The winding servo of a combat robot lies on its side in a chassis cradle and must be held down from above. Its case is 20 mm high and 40 mm long, reaching 10.5 mm ahead of the output shaft. The cradle's top is 7 mm below the shaft. Seen from the front, as are all sides here, it runs from 7.5 to 32 mm left of the robot's centreline, and from the chassis' front wall, 21 mm ahead of the shaft, to 37.7 mm behind the shaft. Its two 2.8 mm pilots for 3.5 mm thread-forming screws are 12.5 mm left of the centreline, 13.8 mm ahead of the shaft and 32.8 mm behind it. The output face stands 10.5 mm left of the robot's centreline, with a 20 mm horn on it and a drum from 6.5 mm inward. The mounting tabs, 54 mm long and 2.5 mm thick, start 10 mm behind that face. At stall the servo gives 6.9 N m, and its cord pulls 390 N rearward, up to 40° above level. When wound down, an arm 5 to 15 mm left of the centreline comes to rest 14 mm above the shaft, 21 mm ahead of it. The servo must lift out for repair. Make three a year.

The cord's pull has an upward part of 390 × sin 40° = 251 N, and the stall torque tries to rock the case, so the clamp must hold both ends. I make it a solid ABS bridge with a screw beyond each end of the case, 46.6 mm apart. Over that span 6.9 N m is about 148 N at a screw. It lifts the front one, which also takes 251 × 32.8 / 46.6 = 177 N of the upward part. The pull's level part, 299 N, acts 7 mm above the cradle and adds 299 × 7 / 46.6 = 45 N, so the front screw holds about 370 N. A 3.5 x 32 screw has 13 mm of thread in the cradle, where that makes 370 / (π × 3.5 × 13) = 2.6 N/mm² of shear, which ABS bears easily.

The bridge stops 0.8 mm above the cradle, so the screws squeeze the case rather than plastic on plastic. Slots take the mounting tabs and keep the servo from sliding along its shaft. The case has 0.2 mm of play at each end.

The roof over the servo is 5 mm thick. Toward the drum its top slopes down by 1 mm, and the arm comes to rest on the front edge there.

It prints on its right side, so that the layers run round the servo and the pull doesn't peel them apart. Supports fill the tab slots.

The part in CadQuery (millimetres):

```python
"""Servo clamp, in its place in the robot: x runs right from the centreline as seen from the front, y rearward from the chassis' front face, z up from the ground. The servo's shaft is at DRUM_Y, DRUM_Z."""

import cadquery as cq

SIDES = (1, -1)  # rear, front
FIT = 0.2  # round a bought part in a printed pocket
TOP = 42
FRONT_DEPTH = 15
GATE_SILL = 20
SCREW_CLEAR = 3.9
SCREW_HEAD = 6.6
CLAMP_GAP = 0.8
DRUM_Y, DRUM_Z = 36, 27
SERVO_LENGTH = 40
SERVO_WIDTH = 20
SERVO_FACE = -10.5
SERVO_OUTPUT = 10.5
TAB_SPAN = 54
TAB_T = 2.5
TAB_BELOW = 10
SERVO_Y = DRUM_Y - SERVO_OUTPUT + SERVO_LENGTH / 2
HORN_D = 20
CRADLE_FROM, CRADLE_TO, CRADLE_REAR = -32, -7.5, 73.7
LANDING_FROM, LANDING_SLOPE, LANDING_STEP = -18.5, 4.5, 1  # the clamp's top slopes down to where the arm lands
SERVO_SCREW_X, SERVO_SCREW_SPAN, SERVO_SCREW_SEAT = -12.5, 46.6, 39


def slab(x0, x1, y0, y1, z0, z1):
    """A block between two corners."""
    return cq.Workplane("XY", origin=(x0, y0, z0)).box(x1 - x0, y1 - y0, z1 - z0, centered=False)


def servo_room():
    """What the servo's case, tabs and horn take out of cradle and clamp."""
    z0, z1 = DRUM_Z - SERVO_WIDTH / 2, DRUM_Z + SERVO_WIDTH / 2
    tab = SERVO_FACE - TAB_BELOW
    case = slab(CRADLE_FROM - 1, CRADLE_TO + 1, SERVO_Y - SERVO_LENGTH / 2 - FIT, SERVO_Y + SERVO_LENGTH / 2 + FIT, z0, z1)
    tabs = slab(tab - TAB_T - FIT, tab + FIT, SERVO_Y - TAB_SPAN / 2 - FIT, SERVO_Y + TAB_SPAN / 2 + FIT, z0, z1)
    horn = (
        cq.Workplane("YZ", origin=(SERVO_FACE, DRUM_Y, DRUM_Z))
        .circle(HORN_D / 2 + 1)
        .extrude(CRADLE_TO - SERVO_FACE + 1)
    )
    return case.union(tabs).union(horn)


SERVO_SCREWS = [(SERVO_SCREW_X, SERVO_Y + way * SERVO_SCREW_SPAN / 2) for way in SIDES]

landing = (
    cq.Workplane("XZ")
    .polyline([
        (LANDING_FROM - LANDING_SLOPE, TOP),
        (LANDING_FROM, TOP - LANDING_STEP),
        (CRADLE_TO, TOP - LANDING_STEP),
        (CRADLE_TO, TOP),
    ])
    .close()
    .extrude(-CRADLE_REAR)
)

clamp = (
    slab(CRADLE_FROM, CRADLE_TO, FRONT_DEPTH + FIT, CRADLE_REAR, GATE_SILL + CLAMP_GAP, TOP)
    .edges("|Z and (>X or >Y)")
    .fillet(2)
    .cut(landing)
    .cut(servo_room())
    .copyWorkplane(cq.Workplane("XY", origin=(0, 0, TOP)))
    .pushPoints(SERVO_SCREWS)
    .cboreHole(SCREW_CLEAR, SCREW_HEAD + 4 * FIT, TOP - SERVO_SCREW_SEAT)
)

result = clamp
```
